This is the front half of a toy robot's left forearm, a bulky white gauntlet that turns on the upper arm and carries the hand. It meets the rear half on the plane y = 0. Datum: centre of the wrist face; x outward, z up.

- Hand, from below: a spool with a 12 mm neck on the z axis. Its flange, 16.6 mm across and 1.8 thick, begins 3.5 mm inside the face. A lug 5 mm wide points outward to radius 10.9.
- Upper arm, from above: centre x -3, z 60, axis leaning 12° inward at the top. Neck 16 mm, flange 20.6 mm, lug to radius 12.9, otherwise as at the wrist.
- Each neck wears an O-ring of 1 mm cord, which must give steady friction. Each joint turns ±90° and then stops.
- Rear half: two thread-forming screws, 2.3 × 8 mm, come through it along y at x -1, z 15 and at x -2, z 44. Each sits in a tube with a 5 mm seat, 1 mm deep, for this half's boss. The lower tube ends at the seam; the upper one reaches 4 mm past it into this half.
- The robot's body allows 32 mm toward it from the wrist axis.
- A child may pull the hand with 70 N.
- The front should show no fasteners. Yearly need: 100,000.

Both joints are trapped rather than fastened: closing the forearm captures the two spools. So this half carries half of each bearing, moulded on the seam in ABS with 2 mm walls.

Each bearing is 3.4 mm long with 0.1 mm play round the neck. A groove in its middle leaves 0.8 mm for the 1 mm cord. That squeeze of a fifth makes the friction, and the plastic fit can stay loose enough to need no adjustment. The hand's flange pulls against the full ring round the wrist, about 90 mm², so 70 N is under 1 MPa. Ribs inside meet the lugs at the end of the turn.

The top face slants 12°, square to the elbow's axis, so the gap there stays even as the forearm turns. The gauntlet is 51 mm wide at most and reaches 27.4 mm toward the body.

Two bosses take screws from the rear half, which leaves the front clean. A channel 0.6 mm deep decorates it. Every feature opens along y, so the tool needs no slides.

The part in build123d (millimetres):

```python
"""Left forearm front."""

import cmath
import math
from functools import cache
from build123d import *

FRONT = (0, -1, 0)
BACK = (0, 1, 0)
OUTER = (1, 0, 0)
UP = (0, 0, 1)
WALL = 2.0
RIB = 1.6
DRAFT, CORE_DRAFT, LEAD_IN = 1.0, 0.6, 0.3
PLAY = 0.1
RUN = 0.2
PILOT_D, CLEAR_D, BOSS_D, TUBE_D, WELL_D = 1.9, 2.5, 5.0, 7.6, 4.8
NOSE, WELL_FLOOR = 1.0, 2.8  # a boss enters its tube by NOSE; the screw's head bears WELL_FLOOR from where they meet
ELBOW_X, ELBOW_Z, ELBOW_TILT, WRIST_X, WRIST_Z = 97, 228, 12, 100, 168
TWIST = 90
FOREARM = [[(0, -17.8, 17.8, -16.4, 16.4, 2.7), (6, -18.4, 18.8, -17.1, 17.1, 2.7)],
           [(6, -18.4, 18.8, -17.1, 17.1, 2.7), (7.2, -17.9, 18.4, -16.5, 16.5, 2.7)],
           [(7.2, -17.9, 18.4, -16.5, 16.5, 2.7), (20, -21.3, 20.5, -18.8, 18.8, 2.7), (34, -26, 22.7, -21, 21, 2.7),
            (44, -27.4, 23.7, -21.7, 21.7, 2.7), (51, -26.4, 23, -21.3, 21.3, 2.7), (57.2, -23.8, 21, -19.8, 19.8, 2.7)],
           [(57.2, -23.8, 21, -19.8, 19.8, 2.7), (60.4, -20.6, 16.5, -17, 17, 2.5)]]
ELBOW_SPOOL = (8, 3.4)
WRIST_SPOOL = (6, 3.4)
FLANGE_W, FLANGE_T, LUG_W, LUG_T, STOP_RIB = 2.3, 1.8, 2.6, 5, 2.4
GROOVE_W = 1.4
GROOVE_H = 0.8
FOREARM_SCREWS = [(-1, 15, 0), (-2, 44, 4)]
FOREARM_CHANNEL = [(-7.5, 9), (-2.5, 9), (-2.5, 30), (6, 31), (6, 44), (-4, 44), (-4, 54), (-7.5, 53.3), (-7.5, 45), (-10.5, 44), (-10.5, 31), (-7.5, 30)]


def slope(degrees):
    return math.tan(math.radians(degrees))


def polar(r, degrees, about=(0, 0)):
    return about[0] + r * math.cos(math.radians(degrees)), about[1] + r * math.sin(math.radians(degrees))


def spot(side, u, v, h=0):
    """The point at u, v across the direction side, and h along it."""
    x, y, z = side
    return Vector(h * x, u, v) if x else Vector(u, h * y, v) if y else Vector(u, v, h * z)


def oblong(u, v, wide, high, r=0):
    return [(u + a * wide / 2, v + b * high / 2, r) for a, b in ((-1, -1), (1, -1), (1, 1), (-1, 1))]


def outline(corners, place, inset=0):
    """Edges through corners (u, v) or (u, v, radius), moved inward by inset; place(u, v) sets them in space."""
    points = [complex(*c[:2]) for c in corners]
    ways = [(b - a) / abs(b - a) for a, b in zip(points, points[1:] + points[:1])]
    turns = [cmath.phase(way / ways[k - 1]) for k, way in enumerate(ways)]
    sense = math.copysign(1, sum(turns))
    inward = [1j * way * cmath.rect(1, -turn / 2) for way, turn in zip(ways, turns)]
    points = [p + sense * n * inset / math.cos(turn / 2) for p, n, turn in zip(points, inward, turns)]
    reaches = [max(c[2] - inset * math.copysign(1, sense * turn), 0.2) * abs(math.tan(turn / 2)) if any(c[2:]) else 0 for c, turn in zip(corners, turns)]
    room = [0.97 * abs(p - points[k - 1]) / max(reaches[k] + reaches[k - 1], 1e-9) for k, p in enumerate(points)]  # two radii share an edge
    bends = []
    for k, p in enumerate(points):
        reach = reaches[k] * min(1, room[k], room[(k + 1) % len(points)])
        bends.append([place(q.real, q.imag) for q in (p - ways[k - 1] * reach, p + inward[k] * reach * math.tan(turns[k] / 4), p + ways[k] * reach)])
    edges = []
    for reach, bend, following in zip(reaches, bends, bends[1:] + bends[:1]):
        if reach:
            edges.append(Edge.make_three_point_arc(*bend))
        edges.append(Edge.make_line(bend[2], following[0]))
    return edges


def pad(side, corners, start, end, inset=0, edge=0, draft=DRAFT):
    """The outline drawn along side from start to end, narrowing by its draft, with a bevel of edge at the end."""
    bevel = end - math.copysign(edge, end - start)
    taper = abs(bevel - start) * slope(draft)
    levels = [(start, 0), (bevel, taper)] + [(end, taper + edge)] * bool(edge)
    rims = [outline(corners, lambda u, v: spot(side, u, v, h), inset + more) for h, more in levels]
    walls = [Face(Wire.make_polygon([a @ 0, a @ 1, b @ 1, b @ 0])) if a.geom_type == GeomType.LINE else Face.make_surface_from_curves(a, b)
             for low, high in zip(rims, rims[1:]) for a, b in zip(low, high)]
    return Solid(Shell([Face(Wire(rims[0])), *walls, Face(Wire(rims[-1]))]))


def turned(side, at, profile, inset=0):
    """The profile (radius, height) revolved about the axis along side through at."""
    section = Face(Wire(outline(profile, lambda r, h: spot(side, at[0] + r, at[1], h), inset)))
    return Solid.revolve(section, 360, Axis(spot(side, *at), side))


def rod(side, at, start, end, d, draft=CORE_DRAFT):
    """A round of diameter d at start, narrowing by its draft toward end; a negative draft widens it."""
    return turned(side, at, [(0, start), (d / 2, start), (d / 2 - abs(end - start) * slope(draft), end), (0, end)])


def bore(side, at, floor, mouth, d):
    """A cored hole of diameter d at its floor, opening by its draft toward the lead-in at its mouth."""
    lead, r = math.copysign(LEAD_IN, mouth - floor), d / 2 + abs(mouth - floor) * slope(CORE_DRAFT)
    return turned(side, at, [(0, floor), (d / 2, floor), (r, mouth - lead), (r + 1.5 * LEAD_IN, mouth + lead / 2), (0, mouth + lead / 2)])


def peg(side, at, root, tip, d):
    """A short parallel pin with a lead-in at its tip."""
    lead = math.copysign(LEAD_IN, tip - root)
    return turned(side, at, [(0, root), (d / 2, root), (d / 2, tip - lead), (d / 2 - LEAD_IN, tip), (0, tip)])


def blend(run, count):
    """Rows at even steps on curves that pass through the given rows and never overshoot them."""
    steps = [math.hypot(b[0] - a[0], max(abs(v - u) for u, v in zip(a[1:5], b[1:5]))) for a, b in zip(run, run[1:])]
    rates = [[(v - u) / h for u, v in zip(a, b)] for a, b, h in zip(run, run[1:], steps)]
    slopes = [rates[0], *([2 * p * q / (p + q) if p * q > 0 else 0 for p, q in zip(a, b)] for a, b in zip(rates, rates[1:])), rates[-1]]
    rows = []
    for i in range(count):
        s, k = i * sum(steps) / (count - 1), 0
        while k < len(steps) - 1 and s > steps[k]:
            s, k = s - steps[k], k + 1
        t, h = s / steps[k], steps[k]
        rows.append([(1 + 2 * t) * (1 - t) ** 2 * a + t * (1 - t) ** 2 * h * p + t * t * (3 - 2 * t) * b + t * t * (t - 1) * h * q
                     for a, b, p, q in zip(run[k], run[k + 1], slopes[k], slopes[k + 1])])
    return rows


def sections(skin, inset):
    """The rows of each run, ready to loft, moved inward by inset square to the skin."""
    runs = [blend(run, 2 if len(run) == 2 else 2 * len(run)) for run in skin]
    low, high = skin[0][0][0], skin[-1][-1][0]
    fine = [blend(run, 20 * len(run)) for run in skin]

    def size(z, i, way):
        pairs = [(complex(a[0], way * a[i]), complex(b[0], way * b[i])) for run in fine for a, b in zip(run, run[1:])]
        line = [p - 1j * inset * (b - a) / abs(b - a) for a, b in pairs for p in (a, b)]
        line = [line[0] - 9, *line, line[-1] + 9]
        found = [a.imag + (b - a).imag * (z - a.real) / (b - a).real for a, b in zip(line, line[1:]) if a.real <= z < b.real]
        return way * (min if inset > 0 else max)(found)

    def moved(row):
        z = low + inset + (row[0] - low) * (high - low - 2 * inset) / (high - low)
        return [z, size(z, 1, -1), size(z, 2, 1), size(z, 3, -1), size(z, 4, 1), row[5]]
    return [[moved(row) if inset else row for row in run] for run in runs]


def contours(skin, side, inset=0, slant=0, draft=1.5 * DRAFT):
    """Run by run, the curves of a skin on that side of its seam, drafted toward that side; slant tilts its top along the seam."""
    runs = sections(skin, inset)
    low, high = runs[0][0][0], runs[-1][-1][0]

    def curve(z, x0, x1, y0, y1, n):
        (u0, u1), depth = ((y0, y1), x1 if side == OUTER else -x0) if side[0] else ((x0, x1), y1 if side == BACK else -y0)
        up, lean, step = (z - low) / (high - low), depth * slope(draft), math.pi / 16

        def at(across, out):
            u = (u0 + u1) / 2 + across * ((u1 - u0) / 2 - lean * out)
            return spot(side, u, z + up * u * slope(slant) - (2 * up - 1) * depth * out * slope(draft * 0.5), depth * out)
        rays = [(math.cos(k * step), math.sin(k * step) * (k < 16)) for k in range(17)]
        points = [at(*(t / (abs(c) ** n + s ** n) ** (1 / n) for t in (c, s))) for c, s in rays]
        return Edge.make_spline(points, [at(1, step) - at(1, 0), at(-1, 0) - at(-1, step)], parameters=list(range(17)), scale=False)
    return [[curve(*row) for row in run] for run in runs]


def chord(curve):
    return Edge.make_line(curve @ 0, curve @ 1)


def half(skin, side, inset=0, **form):
    """The solid on one side of a skin's seam."""
    curves = contours(skin, side, inset, **form)
    faces = [Shell.make_loft([Wire(c) for c in run], ruled=len(run) == 2).face() for run in curves]
    ends = [curves[0][0], curves[-1][-1]]
    seam = [e for face in faces for e in face.edges() if abs((e @ 0.5).dot(Vector(side))) < 1e-4]
    return Solid(Shell([*faces, *(Face(Wire([c, chord(c)])) for c in ends), Face(Wire(seam + [chord(c) for c in ends]))]))


def die(skin, side, corners, low, high, bevel):
    """A punch along side that follows a skin: its outline draws in by bevel between low and high above the skin."""
    def rim(above, inset, level=None):
        rows = [row for run in sections(skin, -above) for row in blend(run, 150)]

        def lifted(p):
            _, x0, x1, y0, y1, n = min(rows, key=lambda row: abs(row[0] - p.Y))
            depth = (y1 if side == BACK else -y0) * max(1 - abs((2 * p.X - x0 - x1) / (x1 - x0)) ** n, 0.05) ** (1 / n)
            return spot(side, p.X, p.Y, depth if level is None else level)
        return [Edge.make_spline([lifted(edge @ (k / 3)) for k in range(4)], parameters=range(4)) for edge in outline(corners, Vector, inset)]
    rims = [rim(low, -bevel / 3, 2), rim(low, -bevel / 3), rim(high, 2 * bevel / 3), rim(high, 2 * bevel / 3, 45)]
    walls = [Face.make_surface_from_curves(a, b) for low, high in zip(rims, rims[1:]) for a, b in zip(low, high)]
    return Solid(Shell([Face(Wire(rims[0])), *walls, Face(Wire(rims[-1]))]))


def sunk(skin, side, outlines, depth, plate=0, **form):
    """What is cut from a skin, or from a plate of that height on it, for grooves and panels with bevelled edges."""
    floor = half(skin, side, depth - plate, **form)
    return [solid for corners in outlines for solid in die(skin, side, corners, plate - depth - 0.4, plate + 0.4, -0.9).cut(floor).solids()]


def common(shape, *windows):
    """What lies of shape within any of the windows."""
    return [solid for window in windows for solid in (shape & window).solids()]


def cut(*tools):
    add(tools, mode=Mode.SUBTRACT)


def depth_at(room, side, at):
    """How far the room reaches along side."""
    return max(p.dot(Vector(side)) for p, _ in room.find_intersection_points(Axis(spot(side, at[0] + 0.1, at[1] + 0.1), side)))


def hollow(side, room, ribs=(), bosses=(), wells=()):
    """Cores a half shell out to room, leaving its ribs. bosses: pilot holes for screws; wells: their seats in the other half."""
    tubes = [rod(side, at, -reach - 1, 50, TUBE_D - RUN, -DRAFT) for *at, reach in wells]
    columns = [*tubes, *(rod(side, at, -1, 50, BOSS_D, -CORE_DRAFT) for *at, _ in bosses)]
    cut(room.cut(*columns, *ribs) if columns or ribs else room)
    for *at, reach in bosses:
        if reach:
            cut(rod(side, at, reach, -1, TUBE_D + 2 * RUN, -CORE_DRAFT))
        add(peg(side, at, reach + 0.5, reach - NOSE, BOSS_D - 2 * PLAY))
        cut(pilot(side, at, reach - NOSE, depth_at(room, side, at) - 1))
    well = [(0, -1), (BOSS_D / 2, -1), (BOSS_D / 2, NOSE), (CLEAR_D / 2, NOSE), (CLEAR_D / 2, WELL_FLOOR), (WELL_D / 2, WELL_FLOOR),
            (WELL_D / 2 + 50 * slope(CORE_DRAFT), 50), (0, 50)]
    for tube, (*at, reach) in zip(tubes, wells):
        if reach:
            add(common(tube, rod(side, at, 0.5, -reach, 2 * TUBE_D, 0)))
        cut(turned(side, at, [(r, h - reach) for r, h in well]))


def pilot(side, at, mouth, floor):
    """A screw's pilot hole with its lead-in, no deeper than a core pin can stand."""
    deep = min(abs(floor - mouth), 9 * PILOT_D)
    return bore(side, at, mouth + math.copysign(deep, floor - mouth), mouth, PILOT_D - 2 * deep * slope(CORE_DRAFT))


def socket_ribs(side, r, length, turn):
    """A spool's bearing collar under the face z = 0, and the rib that meets its lug after turn degrees."""
    collar = pad(side, [(-r - RIB, -1), (-r - RIB, -length), (r + RIB, -length), (r + RIB, -1)], 0, 40, draft=-CORE_DRAFT)
    near, far = (polar(LUG_T / 2, turn + 90, polar(r + FLANGE_W + more, turn)) for more in (0.4, LUG_W + 0.4))
    plan = [(near[0] - STOP_RIB, near[1] + 0.2 + polar(STOP_RIB, turn)[0]), near, far, (far[0] + 0.5, 50), (near[0] - STOP_RIB - 0.5, 50)]
    rib = pad(UP, [(x, y * side[1]) for x, y in plan], -length - FLANGE_T - 2, 0, draft=0)
    return [collar, *common(rib, pad(side, oblong(0, -length, 60, 2 * FLANGE_T + 0.6), 0, 45, draft=-CORE_DRAFT))]


def socket_bore(r, length):
    """The spool's bore, with the groove for its O-ring."""
    middle, mouth, floor = -length / 2, GROOVE_W / 2, GROOVE_W / 2 - 0.1
    return turned(UP, (0, 0), [(0, -length - 1), (r + PLAY, -length - 1), (r + PLAY, middle - mouth), (r + GROOVE_H, middle - floor),
                               (r + GROOVE_H, middle + floor), (r + PLAY, middle + mouth), (r + PLAY, 0.2), (0, 0.2)])


ELBOW_SOCKET = Pos(ELBOW_X - WRIST_X, 0, ELBOW_Z - WRIST_Z) * Rot(0, -ELBOW_TILT, 0)  # in the forearm
WRIST_SOCKET = Rot(180, 0, 0)


@cache
def forearm_shell(side):
    skin = lambda inset: half(FOREARM, side, inset, slant=ELBOW_TILT)
    under = FRONT if side == BACK else BACK  # the wrist is a spool upside down
    with BuildPart() as shell:
        add(skin(0))
        cut(*sunk(FOREARM, side, [FOREARM_CHANNEL], 0.6, slant=ELBOW_TILT))
        ribs = [*(ELBOW_SOCKET * rib for rib in socket_ribs(side, *ELBOW_SPOOL, TWIST)),
                *(WRIST_SOCKET * rib for rib in socket_ribs(under, *WRIST_SPOOL, TWIST))]
        hollow(side, skin(WALL), ribs, **{"bosses" if side == FRONT else "wells": FOREARM_SCREWS})
        cut(ELBOW_SOCKET * socket_bore(*ELBOW_SPOOL), WRIST_SOCKET * socket_bore(*WRIST_SPOOL))
    return shell.part


result = forearm_shell(FRONT)
```
